A strap on a leg brace runs forward from its riveted root, through a loop, and doubles back over itself. The hook half of its closure is needed, for the first run.

- The strap is 45 mm wide. From root to loop it measures 96 mm, over the cuff's curve: 6 mm flat, a bend of 37 mm radius through 29.5°, 8 mm flat, then 120 mm radius.
- As the wearer tightens it, up to 6 mm more of it passes into the loop, which has no room for tape.
- Between the two runs there are 4 mm for both halves of the closure.
- The strap pulls with 355 N at each step, or 740 N if none of the wearer's weight rests on the brace. A hard landing makes either 1.7 times as high. Each run carries half, and the closure holds the returning one in shear.
- Opened daily, often muddy.
- 600 a year, two to a brace.

With no weight on the brace, the closure has to hold 370 N in shear at each step. Moulded high-shear hook is rated at 18 N/cm², so at least 21 cm² must engage, or 46 mm of a 45 mm tape.

I use almost all the room instead. The tape starts at the root and stops 10 mm short of the loop, so that the 6 mm can run in. It is 87 mm long, and 87 × 45 mm makes 39 cm², which hold about 700 N. That is nearly twice the need, a reserve for mud and worn hooks. But the pile is sewn opposite, on the returning run, and each millimetre drawn through the loop shifts it by two along the hook. With all 6 mm drawn in, only 75 mm engage, or 34 cm², which hold 610 N. That is still enough for each step. A hard landing with no weight on the brace needs 1.7 × 370 = 630 N, though, and there the closure could slip. Clean, new hooks hold that only while no more than 4 mm are drawn in, which leaves 79 mm and 640 N. A cuff that has to be drawn in further needs thicker padding first. Muddy or worn hooks could slip there even so, and there is no room for more tape. So a wearer who may land hard needs the brace set to take weight: the landing then needs 1.7 × 355 / 2 = 300 N, half of what the closure holds with all 6 mm drawn in.

It is 2 mm thick, half of the space between the runs, and as wide as the strap, so that it can be sewn down along its edges. It is bought by the metre and hot-cut square, which seals the ends. Sewn on, it follows the strap's two bends.

CAD program (CadQuery, mm):

```python
"""Hook tape."""

import math
import cadquery as cq

WEBBING_T = 1  # polyester, 8 kN
TAPE_WIDTH, TAPE_T = 45, 2  # moulded high-shear hook, 18 N/cm2, and its pile
STRAP_RUN = [6, (37, 29.5), 8, (120, 25)]


def length(path):
    return sum(part[0] * math.radians(abs(part[1])) if isinstance(part, tuple) else part for part in path)


def along(path, run, lift):
    """The point (x, z) that lies `lift` above a strip's path after `run` of its length."""
    x, z, angle = 0, 0, 0
    for part in path:
        size = min(length([part]), max(run, 0))
        if isinstance(part, tuple):
            radius = math.copysign(*part)
            turned = angle + size / radius
            x += radius * (math.sin(turned) - math.sin(angle))
            z += radius * (math.cos(angle) - math.cos(turned))
            angle = turned
        else:
            x += size * math.cos(angle)
            z += size * math.sin(angle)
        run -= size
    return x - lift * math.sin(angle), z + lift * math.cos(angle)


def layer(path, outward):
    """The path of a layer that lies outside another."""
    return [(part[0] + outward, part[1]) if isinstance(part, tuple) else part for part in path]


def edge_view(path, thickness):
    """The strip's section, seen at its long edge."""
    under, over = -thickness / 2, thickness / 2
    section = cq.Workplane("XZ").moveTo(*along(path, 0, under))
    for k, part in enumerate(path):
        start, size = length(path[:k]), length([part])
        end = along(path, start + size, under)
        if isinstance(part, tuple):
            section = section.threePointArc(along(path, start + size / 2, under), end)
        else:
            section = section.lineTo(*end)
    section = section.lineTo(*along(path, length(path), over))
    for k, part in reversed(list(enumerate(path))):
        start, size = length(path[:k]), length([part])
        end = along(path, start, over)
        if isinstance(part, tuple):
            section = section.threePointArc(along(path, start + size / 2, over), end)
        else:
            section = section.lineTo(*end)
    return section.close()


HOOK_LIFT = (WEBBING_T + TAPE_T) / 2
HOOK_TAPE = layer(STRAP_RUN, HOOK_LIFT)

result = edge_view(HOOK_TAPE, TAPE_T).extrude(TAPE_WIDTH / 2, both=True)
```
